A serving robot's castors are shorter than the space under its deck plate. Design the piece that hangs each one from the deck.

Datum: the deck's flat underside, straight above the castor's swivel; x across, y fore and aft, z up, in mm. The deck has clearance holes for M4 screws from above at (±55, ±20). The castor's 60 x 60 top plate must bear at z = -36; it has holes for M6 screws, entered from below, at (±24, ±24).

An arm of the chassis is already in place when your piece arrives. It fills x = -34 to 0 (0 to 34 on the robot's other side) and hangs down to z = -28.4, all along y, so the piece must slide over it in the y direction.

At a door sill the castor takes 330 N upward and 230 N rearward, at the floor 176 below the datum. Expect splashed floor water. With four castors a robot, 4,000 are needed yearly.

The arm decides the shape: the piece must be open along y and pass under the arm. A hat section does that, hung upside down, with its crown under the arm and its brims against the deck.

It is laser-cut and bent from 3 mm S235, 126 mm long and 70 wide. The legs stand 74 mm apart inside, so the arm at x = -34 clears the leg by 3 mm. The crown's top lies at -33, which leaves 4.6 mm below the arm, enough for 4 mm high clinch nuts in 8.7 mm holes. The castor's M6 screws then need no spanner above.

The legs run fore and aft, so the rearward pull loads them in their own plane. Taken at the floor, 230 N × 176 mm over a 40 mm screw pitch gives about 1 kN, or 500 N on each of two M4 screws. The brims are tapped for them. The upward load presses the brims to the deck. Powder coat resists the splashes.

The model, in OpenSCAD:

```openscad
// Castor bridge. Here z = 0 is the ground, so the deck's underside, the brief's datum, lies at z = 176; x and y are the brief's.

$fn = 96;

PLATE_T = 4;
DECK_Z = 180;  // the plate's top
UNDER_DECK = DECK_Z - PLATE_T;
CLINCH_D = 8.7;
CASTOR_H = 140;
CASTOR_HOLES = 48;
BRIDGE_T = 3;
BRIDGE_W = 70;
BRIDGE_SPAN = 80;
BRIDGE_L = 126;
BRIDGE_SCREWS = [110, 40];
TAP_D = 4;
eps = 0.01;

function grid(pitches) = [for (u = [1, -1], v = [1, -1]) [u * pitches[0] / 2, v * pitches[1] / 2]];

module through(points, d, z0, z1) {
    for (p = points)
        translate([p[0], p[1], z0 - eps])
            cylinder(d = d, h = z1 - z0 + 2 * eps);
}

// All that lies above one face of the strip, with its bends rounded.
module above(span, crown, brim, crown_r, brim_r) {
    margin = 20;
    offset(r = -brim_r) offset(delta = brim_r)
        offset(r = crown_r) offset(delta = -crown_r)
            union() {
                translate([-span / 2, crown])
                    square([span, brim - crown + 1]);
                translate([-BRIDGE_L / 2 - margin, brim])
                    square([BRIDGE_L + 2 * margin, margin]);
            }
}

// A bent strip: its thickness is also its inside radius.
module hat() {
    intersection() {
        difference() {
            above(BRIDGE_SPAN, CASTOR_H, UNDER_DECK - BRIDGE_T, 2 * BRIDGE_T, BRIDGE_T);
            above(BRIDGE_SPAN - 2 * BRIDGE_T, CASTOR_H + BRIDGE_T, UNDER_DECK, BRIDGE_T, 2 * BRIDGE_T);
        }
        translate([-BRIDGE_L / 2, CASTOR_H - 1])
            square([BRIDGE_L, UNDER_DECK - CASTOR_H + 1]);
    }
}

difference() {
    rotate([90, 0, 0])
        linear_extrude(height = BRIDGE_W, center = true)
            hat();
    through(grid([CASTOR_HOLES, CASTOR_HOLES]), CLINCH_D, CASTOR_H, CASTOR_H + BRIDGE_T);
    through(grid(BRIDGE_SCREWS), TAP_D, UNDER_DECK - BRIDGE_T, UNDER_DECK);
}
```
